A cleaning drone of 15.7 kg loaded stands on two splayed legs. This part ties the legs together inside the plastic belly.

- Datum: the aircraft's centreline, at the height of the leg seats. The seats are centred 62 mm to each side.
- Each seat faces outward and down, 34 degrees from straight down.
- Each leg's flange has four M4 screws, at ±13 mm up the seat's slope and ±17 mm fore and aft, with 7 mm dowels round them. The pattern is turned 3.3 degrees about the leg to toe the skids in toward the tail.
- A 2.5 mm plastic shell lies between flange and part. The dowels must bypass it.
- In a 3 g landing each foot pushes up with 232 N, 150 mm outboard of its seat.
- Water may collect here and must drain.
- 8,000 a year.

Each foot puts 232 × 0.150 = 35 N m into its seat, and the two moments balance through this beam. At 8,000 a year a die casting in A380 gives the slanted ends and thin walls in one step.

The shape is a tray 45 mm wide at its floor and 26 mm deep, open upward so that it leaves the die, with 1.5 degrees of draft. Walls are 3 mm. A middle rib, 4 mm thick at its foot, adds metal where bending needs it. Across the drain holes the section modulus is about 1,300 mm³, so 35 N m gives 27 MPa.

The ends are 8 mm pads parallel to the seats, drilled and tapped M4, with 1.5 mm deep recesses for the dowels. The pads run 3.2 mm past the tray's rim, because the slanting threads would otherwise come close to its edge. The rib splits the floor into two basins, so each has its own 4 mm drain.

The part in CadQuery (millimetres):

```python
"""Leg beam, drawn in the fuselage's sloping frame, x toward the tail. The brief's datum, midway between the seats, lies at (-28.2, 0, 4.9); true up leans 15 degrees from z toward -x."""

import math
import cadquery as cq

SLOPE, BELLY_Z = 15, 222
HULL_WALL = 2.5
DRAIN_D = 4
SCREW_D = 4
DOWEL_D, DOWEL_SEAT = 7, 1.5  # hollow dowels round the flange screws locate beam, shell and flange, and carry the screws' load past the nylon
DOWEL_DRILLED = DOWEL_SEAT - 0.1
FLANGE_SCREWS = [(x, y) for x in (-13, 13) for y in (-17, 17)]
LEG_BEAM_WALL, LEG_BEAM_DROP, BEAM_PAD, BEAM_DRAFT = 3, 8.5, 8, 1.5
BEAM_EAR = 3.2
LEG_SEAT = (-26, 62, 234)
LEG_SPLAY = math.radians(34)
TOE_IN = math.radians(4)

# The beam is built level, with its origin midway between the seats.
SKID_WAYS = [cq.Vector(math.cos(TOE_IN), -side * math.sin(TOE_IN), 0) for side in (-1, 1)]
LEG_WAYS = [cq.Vector(0, side * math.sin(LEG_SPLAY), -math.cos(LEG_SPLAY)) for side in (-1, 1)]
LEGS = [cq.Plane((0, side * LEG_SEAT[1], 0), down.cross(skid), down) for side, down, skid in zip((-1, 1), LEG_WAYS, SKID_WAYS)]  # the sockets set the toe-in, so both legs are alike

floor, half, depth, length = -LEG_BEAM_DROP, 22.5, 26, 75.5  # floor, half width, depth, half length


def lean(length, angle):
    return length * math.tan(math.radians(angle))


def pad(half_x, half_y, z, height, angle):
    """A rectangle raised from height z; it narrows by the draft angle."""
    dx, dy, inset = 2 * half_x, 2 * half_y, lean(height, angle)
    return cq.Workplane("XZ", origin=(0, 0, z)).wedge(
        dx, height, dy, inset, inset, dx - inset, dy - inset, centered=(True, False, True)
    )


def beyond(seat, inset):
    """The space outside a seat's plane, set in by inset."""
    return cq.Workplane(seat).workplane(offset=-inset).rect(100, 100).extrude(50)


def beam_body(share=0.0):
    """The beam's outside, or with share = 1 the room in it."""
    wall = share * LEG_BEAM_WALL
    body = pad(half - wall, length - wall, floor + wall, depth - wall + share, -BEAM_DRAFT)
    body = body.faces("<Z").edges("|Y").fillet(5 - wall)
    for seat in LEGS:
        body = body.cut(beyond(seat, HULL_WALL + share * BEAM_PAD))
        if share == 1:
            end = body.faces(cq.selectors.ParallelDirSelector(seat.zDir))
            body = end.edges("not >Z").fillet(1)
    return body


beam = beam_body().cut(beam_body(1))

# An end pad runs on past the rim, so that the slanting threads keep their wall.
rim = lean(depth, BEAM_DRAFT) - 1.6
for seat in LEGS:
    ear = pad(half + rim, length + rim, floor + depth, BEAM_EAR, 5)
    beam = beam.union(ear.intersect(beyond(seat, HULL_WALL + BEAM_PAD)))

# A dowel is pressed home on the drill's point; the tapped hole runs on from there.
drill = (
    cq.Workplane("XZ")
    .polyline([
        (0, 1),
        (DOWEL_D / 2, 1),
        (DOWEL_D / 2, -DOWEL_DRILLED),
        (SCREW_D / 2, -DOWEL_DRILLED - lean((DOWEL_D - SCREW_D) / 2, 31)),
        (SCREW_D / 2, -BEAM_PAD - 2),
        (0, -BEAM_PAD - 2),
    ])
    .close()
    .revolve(360, (0, 0), (0, 1))
)
for seat in LEGS:
    for x, y in FLANGE_SCREWS:
        place = seat.location * cq.Location((x, y, -HULL_WALL))
        beam = beam.cut(cq.Workplane(obj=drill.val().moved(place)))

# a middle rib for hard landings
rib = pad(2, length, floor + 1, depth - 1.5, BEAM_DRAFT).intersect(beam_body(0.5))
beam = beam.union(rib)

drains = cq.Workplane("XY").pushPoints([(-9, 0), (9, 0)]).circle(DRAIN_D / 2).extrude(-10)
beam = beam.cut(drains)

result = beam.translate((LEG_SEAT[0], 0, LEG_SEAT[2] - BELLY_Z)).rotate((0, 0, 0), (0, 1, 0), -SLOPE)
```
